We need the fitting that joins two frame tubes above a hanging drone motor; 200 a year. Take the middle of the motor seat as datum, z up, with the aircraft's centre toward -x.

- Below z 0 sits a 34 mm round motor stand. Two M3 screws at y +-9.5 hold it. Each runs in a 5 mm metal sleeve that reaches up to z 3, under a 7 mm washer.
- A level 8 mm tube lies along x at z 10 and ends at x -27.
- A second 8 mm tube lies on a line through (0, 0, 9) that rises toward -x at 50 degrees. It starts 23 mm up that line. Everything at its far end is already fixed, so it must be fed in along its own axis, through this fitting.
- A 2.7 mm wire bundle runs from the level tube's bore down to x -14 at the seat.

The rotor pushes up with 14 N and reacts with 0.28 N m. Every gram counts.

Both tube axes cross within 1 mm of the motor's axis, so thrust reaches the tubes almost purely as push and pull. The slanted tube carries 14 / sin 50 = 18 N.

I choose sintered PA12, because the fitting can then be hollow and carry a curved wire duct without tooling. The room inside opens at the motor seat, where powder leaves. Its wall is 2 mm, but 1.5 round the screw pockets and 1 where the wire duct cuts into the pad's rim and where the slanted part of the room ends under the pad's top, while the bonded lengths stay solid. As drawn, the room and the level socket both end at x -7, so the room breaks out there in a slit of about 1 x 2 mm on each side, just above the pad. The level part of the room must end at x -9 before the fitting is made.

The pad is 35 mm across and 8 thick, just over the stand's diameter. Sockets are 8.4 mm for a 0.2 bond line. The level one grips 17 mm of tube. The slanted bore runs out through the pad, so its tube can be slid in from below. A round blend and a web fill the corner between the sockets.

Pockets for the screw heads go down to 3 mm above the seat. The washers therefore land on the metal sleeves, and creep in the nylon cannot slacken the motor.

The part in build123d (millimetres):

```python
"""Upper node. Origin: middle of the motor's seat."""

from math import acos, cos, radians, sin, tan
from build123d import *

ARM = 205  # centre line to a rotor axis
LIGHT_BORE = 7
SOCKET_BORE, LEAD_IN = 8.4, 0.5  # a bond line of 0.2 takes up the print's scatter; the truss is bonded in a jig
SOCKET_D = 15.5
RADIAL_SOCKET_D = 16.5
BLEND_R, BLEND_D, WEB_T = 18.5, 15, 13  # the round crotch between two sockets
PAD_D, PAD_T = 35, 8  # motor pad of a node
UPPER_WALL = 2
PAD_GRIP = 3
PAD_SLEEVE_D = 5
WASHER_D = 7
UPPER_PAD_Z = 455
UPPER_RADIAL_Z = 465
NODE_MOUTH = 44  # rotor axis to the mouth of a radial socket
UPPER_RADIAL_FROM, UPPER_RADIAL_L = 66, 112
DIAGONAL_Z, DIAGONAL_SLOPE = 464, 50
DIAGONAL_FROM = 23
DIAGONAL_MOUTHS = (52, 200)
STRUT_Z = 330
LEG_Z = 325
MOTOR_HOLES = (25, 19)
LEAD_R = 14
PHASE_D = 2.7
WAY_D = 4
BEND = 3.05  # bend radius of a cable, in diameters
GLUE_PLAY = 0.1
UP = (Align.CENTER, Align.CENTER, Align.MIN)
X, Y, Z = Vector(1, 0, 0), Vector(0, 1, 0), Vector(0, 0, 1)
DIAGONAL = Vector(-cos(radians(DIAGONAL_SLOPE)), 0, sin(radians(DIAGONAL_SLOPE)))
DIAGONAL_ROOT, STRUT_ROOT, LEG_ROOT = (Vector(ARM, 0, z) for z in (DIAGONAL_Z, STRUT_Z, LEG_Z))
UPPER_NODE = Vector(ARM, 0, UPPER_PAD_Z)


def rod(start, way, d, length, mode=Mode.ADD):
    """A round boss or hole that runs from start along way."""
    with Locations(Plane(start, z_dir=way)):
        Cylinder(d / 2, length, align=UP, mode=mode)


def hole(start, way, d, depth):
    rod(start, way, d, depth, Mode.SUBTRACT)


def socket(mouth, way, depth, d=SOCKET_BORE, lead_in=LEAD_IN, mode=Mode.SUBTRACT):
    """A bore with a lead-in chamfer."""
    bore = Solid.make_cylinder(d / 2, depth) + Solid.make_cone(d / 2 + lead_in, d / 2, lead_in)
    with Locations(Plane(mouth, z_dir=way)):
        add(bore, mode=mode)


def bends(corners, radius):
    """For each inner corner of a run: start, middle and end of its arc, each with its direction. A fourth number is that corner's own radius."""
    points = [Vector(tuple(c)[:3]) for c in corners]
    arcs = []
    for before, corner, after, given in zip(points, points[1:], points[2:], corners[1:]):
        r = (*given, radius)[3]
        into, out = (corner - before).normalized(), (after - corner).normalized()
        half = acos(into.dot(out)) / 2
        middle = corner + (out - into).normalized() * r * (1 / cos(half) - 1)
        arcs.append([(corner - into * r * tan(half), into), (middle, (into + out).normalized()), (corner + out * r * tan(half), out)])
    return points, arcs


def course(corners, radius):
    """A run of straights and arcs, as a wire."""
    points, arcs = bends(corners, radius)
    edges, last = [], points[0]
    for (start, _), (middle, _), (end, _) in arcs:
        if (start - last).length > 1e-4:
            edges.append(Edge.make_line(last, start))
        edges.append(Edge.make_three_point_arc(start, middle, end))
        last = end
    if (points[-1] - last).length > 1e-4:
        edges.append(Edge.make_line(last, points[-1]))
    return Wire(edges)


def pipe(corners, radius, d, mode=Mode.ADD):
    """A round section swept along a run."""
    path = course(corners, radius)
    with BuildSketch(Plane(path @ 0, z_dir=path % 0)) as section:
        Circle(d / 2)
    sweep(section.sketch, path, mode=mode)


def crotch(corner, one, other, wall=0):
    """The round blend and the web between two sockets that leave a corner in the xz plane; with wall, the room inside them."""
    (start, _), (middle, _), (end, _) = bends([corner + one, corner, corner + other], BLEND_R)[1][0]
    pipe([start, corner, end], BLEND_R, BLEND_D - 2 * wall)
    web = Face(Wire([Edge.make_line(corner, start), Edge.make_three_point_arc(start, middle, end), Edge.make_line(end, corner)]))
    extrude(web, WEB_T / 2 - wall, both=True)


def crossing(root, way, axis, value):
    """Where a slanted member has that value along an axis."""
    return root + way * ((value - root.dot(axis)) / way.dot(axis))


PAD_SCREWS = [Y * side * MOTOR_HOLES[1] / 2 for side in (-1, 1)]


def pad_room(way, wall):
    """The pocket in a motor's seat."""
    rod(-way, way, PAD_D - 2 * wall, PAD_T - wall + 1)


def pad_posts(way):
    """What the room leaves standing round the two screws."""
    for at in PAD_SCREWS:
        hole(at - way, way, WASHER_D + 3.4, 60)


def motor_seat(way):
    """Two sleeved M3 screws through the pad; their heads are sunk in scallops in the sockets' flanks."""
    for at in PAD_SCREWS:
        socket(at, way, PAD_T, PAD_SLEEVE_D + 2 * GLUE_PLAY, 0.3)
        hole(at + way * PAD_GRIP, way, WASHER_D + 0.4, 60)


def upper_node_sockets():
    """Mouth, way and depth of each socket. The diagonal's runs right through, so that the tube slides in through the pad"""
    return [(Vector(-NODE_MOUTH, 0, UPPER_RADIAL_Z - UPPER_PAD_Z), X, NODE_MOUTH + UPPER_RADIAL_FROM + UPPER_RADIAL_L - ARM),
            (DIAGONAL_ROOT - UPPER_NODE + DIAGONAL * DIAGONAL_MOUTHS[0], -DIAGONAL, DIAGONAL_MOUTHS[0] + 18)]


root, radial_z = DIAGONAL_ROOT - UPPER_NODE, UPPER_RADIAL_Z - UPPER_PAD_Z
corner, mouth = crossing(root, DIAGONAL, Z, radial_z), root + DIAGONAL * DIAGONAL_MOUTHS[0]
tube_end, wall = UPPER_RADIAL_FROM + UPPER_RADIAL_L - ARM, UPPER_WALL
with BuildPart() as room:
    pad_room(Z, wall)
    rod((tube_end, 0, radial_z), X, RADIAL_SOCKET_D - 2 * wall, -tube_end - 7)
    rod(root + DIAGONAL * DIAGONAL_FROM, -DIAGONAL, SOCKET_D - 2 * wall, DIAGONAL_FROM + 7)
    crotch(corner, -X, DIAGONAL, wall)
    hole((tube_end + wall, 0, radial_z), -X, RADIAL_SOCKET_D - wall, NODE_MOUTH)  # the bonded lengths stay solid
    hole(root + DIAGONAL * (DIAGONAL_FROM - 1), DIAGONAL, SOCKET_D - wall, NODE_MOUTH)
    pad_posts(Z)
with BuildPart() as node:
    Cylinder(PAD_D / 2, PAD_T, align=UP)
    fillet(node.edges().group_by(Axis.Z)[-1], 1)
    rod((-NODE_MOUTH, 0, radial_z), X, RADIAL_SOCKET_D, NODE_MOUTH - 7)
    rod(mouth, -DIAGONAL, SOCKET_D, DIAGONAL_MOUTHS[0] + 7)
    crotch(corner, -X, DIAGONAL)
    split(bisect_by=Plane.XY)
    add(room.part, mode=Mode.SUBTRACT)
    for bore in upper_node_sockets():
        socket(*bore)
    pipe([(-LEAD_R, 0, -1), (-LEAD_R, 0, radial_z), (tube_end - 1, 0, radial_z)], BEND * PHASE_D, WAY_D + 1, Mode.SUBTRACT)  # motor leads
    hole((tube_end - 1, 0, radial_z), X, LIGHT_BORE, 4)
    motor_seat(Z)

result = node.part
```
